In a scrubber's dirty-water tank, the blower must draw its air from beneath the filling mouth, where a removable float valve can be plugged in. Taking the centre of the 30 mm suction hole, at the underside of the tank's roof, as datum: three M4 screws come down through the roof on a 48 mm circle, one of them straight behind the hole; the valve's upright spigot stands 106 mm forward. The spigot is 38.2 mm in diameter, carries a 33 × 3 mm O-ring in a groove 33.6 mm in diameter, level with the datum, plugs in from above between 11 mm above the datum and 8 mm below it, and has a 4 × 4 mm key at its front. The part must enter through the mouth, 120 mm across and centred 140 mm forward. About 15 l/s of damp air flows, at up to 16 kPa of suction. 200 a year.

A duct that turns down, forward and up again, with a socket and a flange on it, would need a mould with awkward cores. At 200 a year it is sintered in PA12, in one piece without joints that could leak.

The bore is 28 mm, so 15 l/s runs at 24 m/s, and the 3 mm wall has ample strength for 16 kPa. The level run lies 33 mm below the roof, clear of the neck's edge. It is the lowest point and can hold some condensate, which I accept. Rinsing water I don't: with the valve out, the open socket under the mouth can catch 0.1 l of it, and the blower would swallow that. A drain hole in the level run is no cure: in an overfull tank the blower would draw dirty water through it, past the shut valve. So the tank may be hosed out only with the valve plugged in, which leaves room for a hose beside it, and the valve is rinsed by itself outside. A label at the mouth must say so: I've asked the designer of the robot's top cap for one of 100 × 40 mm, just behind the mouth. If someone ignores it, the blower still swallows the water.

The socket is bored 38.6 mm, with a flared rim that leads the O-ring in and a notch for the key, so the valve can only point one way.

A 60 mm flange beds in sealant against the roof. Three bosses, 11 mm deep, hold threaded inserts, because nuts would have to be held blind inside the tank, by the hand that holds the pipe. The slim pipe passes the mouth end first.

The model, in FreeCAD:

```python
"""Standpipe. Its flange is bedded in sealant under the tank's roof.

The brief's datum lies at (0, 28, 729); z points up, and forward is -y.
"""

import math
import FreeCAD as App
import Part
from FreeCAD import Vector


def sin(degrees):
    return math.sin(math.radians(degrees))


def cos(degrees):
    return math.cos(math.radians(degrees))


def ring(radius, count, start=0):
    return [(radius * cos(start + 360 * k / count), radius * sin(start + 360 * k / count)) for k in range(count)]


def shifted(spots, x, y):
    return [(x + u, y + v) for u, v in spots]


TANK_TOP = 734
TANK_WALL = 5
BLOWER_Y = 28
DUCT_D, DUCT_WALL, DUCT_Z, DUCT_R = 28, 3, 696, 19
DUCT_FLANGE = (60, 4, 11)
DUCT_SCREWS = shifted(ring(24, 3, 90), 0, BLOWER_Y)
MUFF_Y, MUFF_D, MUFF_Z, MUFF_KEY = -78, 38.6, (720, 740), 4  # the standpipe's socket


def block(x, y, z):
    """A box between the given limits."""
    return Part.makeBox(x[1] - x[0], y[1] - y[0], z[1] - z[0], Vector(x[0], y[0], z[0]))


def rod(d, z0, z1, spots):
    """Cylinders from z0 to z1."""
    return [Part.makeCylinder(d / 2, z1 - z0, Vector(x, y, z0)) for x, y in spots]


def spin(*corners):
    """Revolves a half section of (radius, z) corners about z."""
    points = [Vector(radius, 0, z) for radius, z in corners]
    section = Part.Face(Part.makePolygon(points + points[:1]))
    return section.revolve(Vector(0, 0, 0), Vector(0, 0, 1), 360)


def duct(path, d):
    """A round duct along a path that starts upright."""
    section = Part.Circle(path.Vertexes[0].Point, Vector(0, 0, 1), d / 2)
    return path.makePipeShell([Part.Wire(section.toShape())], True, False)


roof, (flange, t, boss), (floor, rim) = TANK_TOP - TANK_WALL, DUCT_FLANGE, MUFF_Z

bend_z = DUCT_Z + DUCT_R
back, front = BLOWER_Y - DUCT_R, MUFF_Y + DUCT_R
reach = DUCT_R * cos(45)
path = Part.Wire([
    Part.LineSegment(Vector(0, BLOWER_Y, roof), Vector(0, BLOWER_Y, bend_z)).toShape(),
    Part.Arc(Vector(0, BLOWER_Y, bend_z), Vector(0, back + reach, bend_z - reach), Vector(0, back, DUCT_Z)).toShape(),
    Part.LineSegment(Vector(0, back, DUCT_Z), Vector(0, front, DUCT_Z)).toShape(),
    Part.Arc(Vector(0, front, DUCT_Z), Vector(0, front - reach, bend_z - reach), Vector(0, MUFF_Y, bend_z)).toShape(),
    Part.LineSegment(Vector(0, MUFF_Y, bend_z), Vector(0, MUFF_Y, floor)).toShape(),
])

r, outer = MUFF_D / 2, MUFF_D / 2 + DUCT_WALL
muff = spin((0, floor - 4), (outer - 4, floor - 4), (outer, floor), (outer, rim), (r + 1, rim), (r, rim - 3), (r, floor), (0, floor))
muff = muff.cut(block((-MUFF_KEY / 2 - 0.2, MUFF_KEY / 2 + 0.2), (-MUFF_D, 0), (rim - MUFF_KEY - 0.5, rim)))
muff.translate(Vector(0, MUFF_Y, 0))

pipe = duct(path, DUCT_D + 2 * DUCT_WALL)
pipe = pipe.multiFuse(
    [muff]
    + rod(flange, roof - t, roof, [(0, BLOWER_Y)])
    + rod(10, roof - boss, roof, DUCT_SCREWS)
).removeSplitter()
pipe = pipe.cut(duct(path, DUCT_D))
for hole in rod(5, roof - boss + 2, roof, DUCT_SCREWS):  # for M4 heat-set inserts
    pipe = pipe.cut(hole)

result = pipe.removeSplitter()
Part.show(result)
```
